On a fogger's lid, this piece holds an upright PVC mist pipe of 75 mm outside diameter, which weighs about 0.5 kg with its nozzle and stands half a metre high. Heights count from the lid's top: the sheet is 3.2 mm thick with an 82.6 mm hole, and four 2.9 mm tapping screws come from below at ±34.5 mm each way. Under the lid a fixed tube, 75 to 75.7 mm across with a 69 mm bore, rises from the tank and ends at −33 mm. The lid only rests on the tank, so if someone knocks the pipe, the lid must drop back into place and not slide off the tube; the pipe is cemented in for good, mist passes through, and 200 are needed a year.

The pipe is a long lever on a loose lid, so the socket below matters most. It reaches down to −92 mm and overlaps the tube by 59 mm; a knocked lid stays threaded on it and falls back. Its bore is 76 mm at the ledge and widens downward, so the thickest tube still enters.

The upper socket for the cemented pipe is 75.2 mm at the ledge and widens to 76.5 mm at the mouth, 1.5 mm more than the pipe. Solvent cement fills a difference of about 0.6 mm, so it would grip only the lowest 18 mm of the 57 mm depth. The pipe is therefore set in a two-part methacrylate adhesive rated for gaps of 1 mm or more, over the full depth, and held upright until it cures. A 3 mm ledge between the two stops the pipe and has the tube's 69 mm bore.

I mould it in ABS, which this adhesive joins to PVC. Both sockets open away from the ledge with 0.6° of draft, so cavity and core part in a straight pull without slides, which keeps the tool simple at this volume.

A 2.5 mm skirt spreads the footing to 114 mm square and flows up 28 mm into the pipe's socket, with R1.5 inside where they meet. Four bosses under it take the screws.

The part in CadQuery (millimetres):

```python
"""Collar. A skirt that flows from a rounded square into the pipe, round a tapered socket for chimney and pipe."""

import math
import cadquery as cq

TAPPING_PILOT = 2.3
COLLAR_W, COLLAR_R, COLLAR_H, COLLAR_TOP, COLLAR_LIP = 114, 40, 28, 85, 2.5
COLLAR_SPIGOT, COLLAR_L, COLLAR_STOP, COLLAR_SCREW, COLLAR_BORE = 82, 92, 32, 34.5, 75.2  # the socket reaches 59 over the chimney
COLLAR_WALL, COLLAR_DRAFT, COLLAR_ROOT_R = 2.5, 0.6, 1.5
CHIMNEY_SOCKET = 76  # slips over the chimney, an EN 1519 pipe of 75 to 75.7
PIPE_D = 75
CHIMNEY_WALL = 3


def turned(*outline):
    """Solid of revolution about z; the outline is given as (diameter, z)."""
    points = [(d / 2, z) for d, z in outline]
    return cq.Workplane("XZ").polyline(points).close().revolve(360, (0, 0, 0), (0, 1, 0))


def rounded_square(size, r, z):
    """Outline of a square with round corners at height z."""
    face = cq.Sketch().rect(size, size).vertices().fillet(r).reset().faces().val()
    return face.moved(cq.Location(cq.Vector(0, 0, z))).outerWire()


def collar_skirt(wall):
    outlines = [
        rounded_square(COLLAR_W - 2 * wall, COLLAR_R - wall, 0 if wall else COLLAR_LIP),
        rounded_square(COLLAR_W - 2 * (wall + 4), COLLAR_R + 2 - wall, COLLAR_H / 2 - wall / 2),
        rounded_square(COLLAR_TOP - 2 * wall, COLLAR_TOP / 2 - wall - 0.5, COLLAR_H - wall),
    ]
    return cq.Workplane(obj=cq.Solid.makeLoft(outlines))


stop, ledge, taper = -COLLAR_STOP, PIPE_D - 2 * CHIMNEY_WALL, 2 * math.tan(math.radians(COLLAR_DRAFT))
bosses = (
    cq.Workplane("XY")
    .rarray(2 * COLLAR_SCREW, 2 * COLLAR_SCREW, 2, 2)
    .circle(6 / 2)
    .extrude(COLLAR_H, taper=-COLLAR_DRAFT)
    .intersect(collar_skirt(COLLAR_WALL / 2))
)
pilots = (
    cq.Workplane("XY")
    .rarray(2 * COLLAR_SCREW, 2 * COLLAR_SCREW, 2, 2)
    .circle(TAPPING_PILOT / 2)
    .extrude(9)
)

lip = (
    cq.Workplane("XY")
    .box(COLLAR_W, COLLAR_W, COLLAR_LIP, centered=(True, True, False))
    .edges("|Z")
    .fillet(COLLAR_R)
)
spigot = turned(
    (0, -COLLAR_L),
    (COLLAR_SPIGOT - taper * COLLAR_L, -COLLAR_L),
    (COLLAR_SPIGOT + taper * (COLLAR_H - 1), COLLAR_H - 1),
    (0, COLLAR_H - 1),
)
collar = collar_skirt(0).union(lip).cut(collar_skirt(COLLAR_WALL)).union(spigot)
collar = (
    collar.faces("%CONE")
    .edges()
    .filter(lambda e: e.BoundingBox().zmin > 0)
    .fillet(COLLAR_ROOT_R)  # where the skirt springs from the socket
)

low, high = CHIMNEY_SOCKET + taper * (COLLAR_L + stop), COLLAR_BORE + taper * (COLLAR_H - stop)
bore = turned(
    (0, -COLLAR_L),
    (low + 1, -COLLAR_L),
    (low, 2 - COLLAR_L),
    (CHIMNEY_SOCKET, stop),
    (ledge, stop),
    (ledge, stop + 3),
    (COLLAR_BORE, stop + 3),
    (high, COLLAR_H - 1),
    (high + 2, COLLAR_H),
    (0, COLLAR_H),
)

result = collar.union(bosses).cut(pilots).cut(bore)
```
